The flight controller on a drone's deck needs a cover, and the computer box stands on top of that cover. From the deck's centre, x forward, z 0 at its top face:
- The controller is 46 mm square, at z 7 to 8.6, with plugs on its edges.
- Four lugs on the deck take M3 screws from the sides at x ±28, z 5.5. They are 8 mm long and 10 mm high, with outer faces at y ±28.95.
- Raised cable slots reach x ±35.7.
- The box's floor rests at z 20, with M3 screws from above at x ±32, y ±25. Box and mast weigh 0.54 kg, with their centre of mass near x −24, and a hard landing reaches 12 g.
- Leads pass up to the box around x 29, y ±16. Two 4.3 mm leads enter at the rear between y −16 and −4, at z 11. Thin ones enter at the front at y 0, and on the right at x 20, both near the deck.

Expect drips. Fifty a year.

A box with holes on every side, 50 times a year, is a job for powder printing in PA12. The powder falls out of the open bottom.

The shell is 76 × 62 × 20 mm with 1.8 mm walls. That length puts the inner end walls at x ±36.2, just outside the raised cable slots, and the side walls clear the lugs by 0.25 mm.

The box's screws sit almost above the lugs. So the 9 mm posts hang from the roof and stop at z 12, 2 mm over the lugs. They merge into the corner walls, which take the load down to the deck: 0.54 × 12 × 9.81 = 64 N. The weight lies 24 mm behind the middle, so the rear posts take (32 + 24) / 64 of it, 56 N, or about 28 N each. Each post holds a heat-set M3 insert.

The leads to the box go through an 11 × 32 mm slot in the roof. The rear, front and right walls have openings that start at the bottom edge, so the canopy drops over cables that are already laid.

The part in FreeCAD (millimetres):

```python
"""Canopy."""

import FreeCAD as App
import Part
from FreeCAD import Vector


def grid(length, width, x=0):
    return [(x + i * length / 2, j * width / 2) for i in (1, -1) for j in (1, -1)]


M3_CLEAR = 3.4
M3_LOOSE = 3.6
INSERT_D = 4
INSERT_L = 4
BOSS_D = 8
DECK_SLOT_X = 29
DECK_SLOT = (11, 32)
CANOPY_L, CANOPY_W, CANOPY_H, WALL = 76, 62, 20, 1.8
CANOPY_POSTS, LUG_X, LUG_Z, LUG = grid(64, 50), 28, 5.5, (8, 6, 10)  # posts for the box, lugs on the deck


def rod(x, y, d, z0, z1):
    """A cylinder along z at (x, y)."""
    return Part.makeCylinder(d / 2, z1 - z0, Vector(x, y, z0))


def block(x0, x1, y0, y1, z0, z1):
    return Part.makeBox(x1 - x0, y1 - y0, z1 - z0, Vector(x0, y0, z0))


def slab(length, width, radius, z0, z1, x=0):
    """A block with round upright corners."""
    box = block(x - length / 2, x + length / 2, -width / 2, width / 2, z0, z1)
    upright = [e for e in box.Edges if e.BoundBox.ZLength > (z1 - z0) / 2]
    return box.makeFillet(radius, upright)


def insert_hole(x, y, z, length=INSERT_L):
    """Seat of a heat-set insert that goes down from z, with room for the screw's tip."""
    seat = rod(x, y, INSERT_D, z - length, z)
    return seat.fuse(rod(x, y, M3_CLEAR, z - length - 1.5, z))


canopy = slab(CANOPY_L, CANOPY_W, 6, 0, CANOPY_H)
canopy = canopy.cut(slab(CANOPY_L - 2 * WALL, CANOPY_W - 2 * WALL, 6 - WALL, 0, CANOPY_H - WALL))

canopy = canopy.multiFuse([rod(x, y, BOSS_D + 1, LUG[2] + 2, CANOPY_H) for x, y in CANOPY_POSTS])
canopy = canopy.removeSplitter()
for x, y in CANOPY_POSTS:
    canopy = canopy.cut(insert_hole(x, y, CANOPY_H))

for side in (1, -1):
    for x in (LUG_X, -LUG_X):
        start = Vector(x, side * CANOPY_W / 2, LUG_Z)
        canopy = canopy.cut(Part.makeCylinder(M3_LOOSE / 2, WALL + 0.1, start, Vector(0, -side, 0)))

# cable ways
canopy = canopy.cut(slab(*DECK_SLOT, 3, 1, CANOPY_H, x=DECK_SLOT_X))
canopy = canopy.cut(block(-CANOPY_L, -CANOPY_L / 2 + 3, -18, 2, 0, 15))
canopy = canopy.cut(block(CANOPY_L / 2 - 3, CANOPY_L, -5, 5, 0, 10))
canopy = canopy.cut(block(17, 23, -CANOPY_W, -CANOPY_W / 2 + 3, 0, 8))

result = canopy.removeSplitter()
Part.show(result)
```
